Ten a year are needed of the piece that carries a printer's sprung, heated bed inside the loop of its moving belt. The datum is the middle of the bed. Four M4 levelling screws stand on a 170 mm square; springs push down on this piece round them, and 40 mm hand wheels bear on it from below. Two supports hold it from beneath, with M3 threads at x = ±22, y = ±90.

The belt is 150 mm wide and runs along x, above and below. The bed, belt and work press with 25 N in all, 10 N of it changing as parts grow, and the nozzle gap is only 0.1 mm. A tray for the bed's leads sits on top, with 3.4 mm holes at x = 108 and 115.5, y = −85. A roller's surface lies at x = 124.5.

The levelling screws and supports all lie outside the belt's edges, so the load runs along two arms, one at each side. A web 50 mm wide joins them through the loop, which makes an H. Everything is in one plane, so flat laser-cut steel does it without a bend.

The arms are 26 mm wide and 3.04 mm thick. A levelling screw stands 63 mm from the nearest support screw, so if 5 N of the work falls on one corner, it sinks 5 x 63³ / (3 x 200,000 x 61) = 0.03 mm. All 10 N there would double that, which has to be tested. The steady load is levelled out.

The web widens by 20 mm on each side where it meets an arm, and the corners are rounded by 4 mm. One arm runs on to x = 121 to carry the lead tray, 3.5 mm short of the roller. Its two holes are tapped M3 in the sheet; the others are clearance holes. It is painted, with the threads masked.

The part in CadQuery (millimetres):

```python
"""Bed carrier."""

import cadquery as cq

CLEAR = {2: 2.4, 3: 3.4, 4: 4.5, 5: 5.5}
BED_T = 3.04
BED_PITCH = 170
CARRIER_ARM = 26
CARRIER_RIM = 11
CARRIER_SCREWS = ((-22, 90), (22, 90))
RELIEF_X = 107
RELIEF_SCREWS = ((108, -85), (115.5, -85))

BED_SCREWS = [(a * BED_PITCH / 2, b * BED_PITCH / 2) for a in (-1, 1) for b in (-1, 1)]


def carrier_flat():
    """A steel H that passes through the belt's loop."""
    y1 = end = BED_PITCH / 2 + CARRIER_RIM
    y0, waist, ear = y1 - CARRIER_ARM, 25, RELIEF_X + 14
    return cq.Workplane("XY").polyline([
        (-end, -y1), (ear, -y1), (ear, -y0), (waist + 20, -y0), (waist, 20 - y0), (waist, y0 - 20), (waist + 20, y0), (end, y0), (end, y1), (-end, y1),
        (-end, y0), (-waist - 20, y0), (-waist, y0 - 20), (-waist, 20 - y0), (-waist - 20, -y0), (-end, -y0),
    ]).close()


carrier = (
    carrier_flat()
    .extrude(BED_T)
    .edges("|Z")
    .fillet(4)
    .faces(">Z")
    .workplane(origin=(0, 0, 0))
    .pushPoints(BED_SCREWS)
    .hole(CLEAR[4])
    .pushPoints([(x, s * y) for x, y in CARRIER_SCREWS for s in (-1, 1)])
    .hole(CLEAR[3])
    .pushPoints(RELIEF_SCREWS)
    .hole(3)
)

result = carrier
```
